This shaft carries the rotor of a wheel motor and drives a planetary reducer. Positions are in mm from its brake end.

- Encoder disc: 0.5 to 5.5. Brake disc hub: 27 to 36, free to slide. Sun gear: 75.5 to 85. All three have an 8 mm bore with a flat 3 mm from the axis.
- Two 688 bearings (8 x 16 x 5, inner ring 10.6 across): 38 to 43 and 67 to 72. They are tight on the shaft, with their inner faces against it.
- Rotor ring: 48 to 62, bore 26, outside 33.8. It comes on from the brake end and turns in a stator of 35 bore.

The motor gives 0.42 N m, 1.2 at peak, at up to 2,900 rpm; the brake holds 0.8 N m. The housing is closed and dry. Quantity: 600 a year.

Only 0.6 mm of air separates rotor and stator, so the rotor's seat must run true to both bearings. I turn everything on one C45 shaft, 84 mm long, supported by a centre, and leave it bare, since the housing is dry.

The bearing seats are 8.008 mm, a light press. The ends beyond them are 7.96 mm, so bearings, discs and sun gear slide over them. A flat milled on each end, 2.98 mm from the axis, carries the torque. Treated as a 6.96 mm round, the flatted end sees 16 x 1,200 / (π x 6.96³) = 18 MPa at peak, which is little for this steel.

The rotor's seat is 25.96 mm across and leaves a 0.04 mm gap for retaining compound. A collar of 29 mm, 2 mm wide, stops the rotor at 62 mm and still passes through the stator. The bearings stop against 10.5 mm shoulders, just smaller than their inner rings.

The part in FreeCAD (millimetres):

```python
"""Motor shaft, along z: its brake end lies at z = -117, and the sun gear's end at z = -33."""

import FreeCAD as App
import Part
from FreeCAD import Vector

LEAD_IN = 0.5
RETAIN = 0.04
SMALL_PRESS = 0.008
MOTOR_BEARING = (8, 16, 5)  # 688: tight on the shaft, sliding in its bore
LEG_IN = -76
LEG_OUT = -44
STATOR_STACK = 14
STATOR_SEAT = -55
ROTOR_BORE = 26
BRAKE_PLATE_T = 7
BRAKE_PLATE_SUNK = 2
BRAKE_Z = LEG_IN + BRAKE_PLATE_SUNK - BRAKE_PLATE_T
REDUCER_PILOT_L = 6
MOTOR_TIP, MOTOR_TAIL, MOTOR_FLAT = -33, -117, 3


def block(x, y, z):
    """A box between two values on each axis."""
    return Part.makeBox(x[1] - x[0], y[1] - y[0], z[1] - z[0], Vector(x[0], y[0], z[0]))


def spin(corners):
    """Revolves corners in the XZ plane about the z axis."""
    face = Part.Face(Part.makePolygon(corners + corners[:1]))
    return face.revolve(Vector(0, 0, 0), Vector(0, 0, 1), 360)


def stepped(*steps):
    """One side of a turned piece as points in the XZ plane, from steps (diameter, from z, to z)."""
    return [Vector(d / 2, 0, z) for d, *ends in steps for z in ends]


def turned(outside, edge=LEAD_IN):
    """Revolves the steps outside, listed from below; every square outer corner gets a lead-in, except at steps of 0.9 mm or less."""
    outer = stepped(*outside)
    loop, corners = outer + [Vector(0, 0, outer[-1].z), Vector(0, 0, outer[0].z)], []
    for a, b, c in zip(loop[-1:] + loop, loop, loop[1:] + loop[:1]):
        u, v = b - a, c - b
        size = min(edge, u.Length / 2.5, v.Length / 2.5) if min(u.Length, v.Length) > 0.9 else 0
        if b.x and size and u.cross(v).y < 0:
            corners += [b - u * (size / u.Length), b + v * (size / v.Length)]
        else:
            corners.append(b)
    return spin(corners)


d, rear, front, seat = MOTOR_BEARING[0], BRAKE_Z + BRAKE_PLATE_T, LEG_OUT - REDUCER_PILOT_L, STATOR_SEAT - STATOR_STACK
shaft = turned([(d - RETAIN, MOTOR_TAIL, BRAKE_Z + 1), (d + SMALL_PRESS, BRAKE_Z + 1, rear), (10.5, rear, seat), (ROTOR_BORE - RETAIN, seat, STATOR_SEAT), (29, STATOR_SEAT, STATOR_SEAT + 2),
                (10.5, STATOR_SEAT + 2, front), (d + SMALL_PRESS, front, LEG_OUT), (d - RETAIN, LEG_OUT, MOTOR_TIP)])
for ends in ((MOTOR_TAIL, BRAKE_Z + 1), (LEG_OUT, MOTOR_TIP)):  # flats for brake, encoder and sun
    shaft = shaft.cut(block((MOTOR_FLAT - RETAIN / 2, d), (-d, d), ends))

result = shaft
Part.show(result)
```
